- Purpose: insulate the wires in one rotor slot from the steel core, at 230 V mains with a 1,500 V test.
- Datum: the rotor's axis, slot centred on a radius.
- Slot: flat top at radius 10.4, 4.0 wide there; flanks close at 30° toward a root of 0.65 radius, centred at 5.41; top corners 0.25; mouth 1.4 wide.
- Core: 30 mm long, with a 2 mm plastic insulator of the same outline on each end.
- Winding: 320 wires of 0.10 mm enter through the mouth.
- A separate wedge later closes the mouth from inside and needs something to slide under.
- Creepage from coils to core: at least 2.5 mm.
- Resin fixes everything after winding.
- Twelve a motor, 6,000,000 a year.

Every tenth of a millimetre here is taken from the copper, so the liner is thin film: 0.2 mm polyester, die cut and folded. A moulded wall would be thicker.

It follows the slot with 0.03 mm of play. Its upper folds have a 0.4 mm outer radius, so they clear the slot's 0.25 mm corners. The top is open by 1.4 mm, in line with the mouth, so the wire goes straight in. What remains on each side is a lip, about 1.3 mm wide, under which the wedge slides.

The length follows from creepage. Core and insulators measure 34 mm; at 35.2 mm the film stands out by 0.6 mm at each end. A path from the coils back to the core is then 0.6 + 2.0 = 2.6 mm.

The part in build123d (millimetres):

```python
"""Slot liner. Its lips lap over the wedge. It stands out of both insulators, so the end turns keep 2.6 of creepage from the pack."""

import math
from build123d import *

LAMINATIONS = 60
LAMINATION_T = 0.5
SLOTS = 12
TOOTH_W = 1.5
SLOT_ROOT = 0.65
SLOT_TOP = 10.4
SLOT_MOUTH = 1.4
FILM_T = 0.2
FILM_BEND = 0.2
LINER_PLAY = 0.03
LINER_OVER = 0.6
INSULATOR_T = 2
STACK_L = LAMINATIONS * LAMINATION_T
LINER_L = STACK_L + 2 * (INSULATOR_T + LINER_OVER)
SLOT_PITCH = 360 / SLOTS
HALF_SLOT = math.radians(SLOT_PITCH / 2)
SLOT_ROOT_X = (TOOTH_W / 2 + SLOT_ROOT) / math.sin(HALF_SLOT)


def slot_room(inset, top):
    """One slot along +x between parallel teeth, so far inside the iron, from its round root up to x = top."""
    r = SLOT_ROOT - inset
    x, y = SLOT_ROOT_X - r * math.sin(HALF_SLOT), r * math.cos(HALF_SLOT)
    wide = y + (top - x) * math.tan(HALF_SLOT)
    with BuildSketch() as room:
        with BuildLine():
            Polyline((x, -y), (top, -wide), (top, wide), (x, y))
            ThreePointArc((x, y), (SLOT_ROOT_X - r, 0), (x, -y))
        make_face()
    return room.sketch


def folded_film(inset):
    """A closed loop of film, so far inside the slot's iron."""
    with BuildSketch() as film:
        add(slot_room(inset, SLOT_TOP - inset))
        fillet(film.vertices().group_by(Axis.X)[-1], FILM_BEND + FILM_T)
        with BuildSketch(mode=Mode.SUBTRACT) as room:
            add(slot_room(inset + FILM_T, SLOT_TOP - inset - FILM_T))
            fillet(room.vertices().group_by(Axis.X)[-1], FILM_BEND)
    return film.sketch


with BuildPart() as liner:
    with BuildSketch():
        add(folded_film(LINER_PLAY))
        with Locations((SLOT_TOP, 0)):
            Rectangle(4 * FILM_T, SLOT_MOUTH, mode=Mode.SUBTRACT)
    extrude(amount=LINER_L)

result = liner.part
```
